Design the nozzle of a 12-channel, 10 µL pipette. It holds a disposable tip and is also the cylinder for one piston. With twelve per instrument we need 60,000 a year.

Measure from the tip end:
- Tip fit: 3.1 mm across the end, widening 0.07 mm per mm for 8 mm, with no seam.
- Ejector collar: bore 3.9 to 4.1 mm, sliding round the cone between 2.5 and 17 mm.
- Frame: holes of 3.95 mm at 17 to 18.5 mm and 4.1 mm at 24.5 to 26 mm. Faces at 26 and 33 mm trap the cone together with a cap's 1 mm flange, in a room 7.2 mm across.
- Piston: 1 mm; its end moves between 10.5 and 27.1 mm, and its last 0.6 mm is pointed.
- Seal: an O-ring, 0.74 × 1.02 mm, held down by the cap. The cap's plug is 3.45 mm, with a nose tapering to 2.7 mm that ends at 29.16 mm.

One cone may take 30 N endwise. Inside there is sample vapour and silicone grease.

PVDF stands up to the sample vapour, and 60,000 a year pays for a precision mould. The cone is drawn along its axis, so no parting line crosses the taper where the tip seals.

Two core pins form the bore and meet at 10 mm. The upper side is 1.38 mm there, to clear the piston, and the lower 1.1 mm. The piston stops 0.5 mm above the joint, so a small mismatch there cannot touch it. Both bores widen toward their ends for release. The narrow lower one holds only about 11 µL of air, and air that stretches costs accuracy.

The O-ring's pocket is 2.66 mm across, which leaves (2.66 − 1) / 2 = 0.83 mm for the cord. The 1 mm piston stretches the 0.74 mm ring, and at equal volume its 1.02 mm cord thins to about 0.965 mm, so the squeeze is (0.965 − 0.83) / 0.965 = 14%, which still suits a sliding seal. Its floor at 28 mm keeps the piston's full diameter in the ring at the top of the stroke. A lead-in of about 22° lets the ring enter uncut, and the 3.4 mm mouth grips the cap.

A 5.5 mm shoulder at 26 mm rests on the frame and holds the cone when a tip is pulled off.

The model, in build123d:

```python
"""Tip cone. Tip cone and cylinder in one; the seal, in silicone grease, and its cap sit in its top"""

from build123d import *

CONE_D, CONE_TAPER, CONE_FIT = 3.1, 0.07, 8  # standard tip cone 10
CONE_STEP = 10
CONE_SHOULDER = 26
SEAL_X = 28
SEAL_D = 2.66
SEAL_ROOM = 1.16
CONE_L = 32


def turned(*rows):
    """A round piece about X, from the corners (x, diameter) of its section."""
    with BuildPart() as part:
        with BuildSketch():
            Polygon(*[(x, d / 2) for x, d in rows], align=None)
        revolve(axis=Axis.X)
    return part.part


with BuildPart() as part:
    add(turned((0, 1.3), (0, CONE_D), (CONE_FIT, CONE_D + CONE_TAPER * CONE_FIT), (CONE_SHOULDER, 4), (CONE_SHOULDER, 5.5), (CONE_L, 5.62),
               (CONE_L, 3.4), (SEAL_X + SEAL_ROOM + 0.6, 3.4), (SEAL_X + SEAL_ROOM - 0.3, SEAL_D), (SEAL_X, SEAL_D), (SEAL_X, 1.7), (CONE_STEP, 1.38), (CONE_STEP, 1.1)))

result = part.part
```
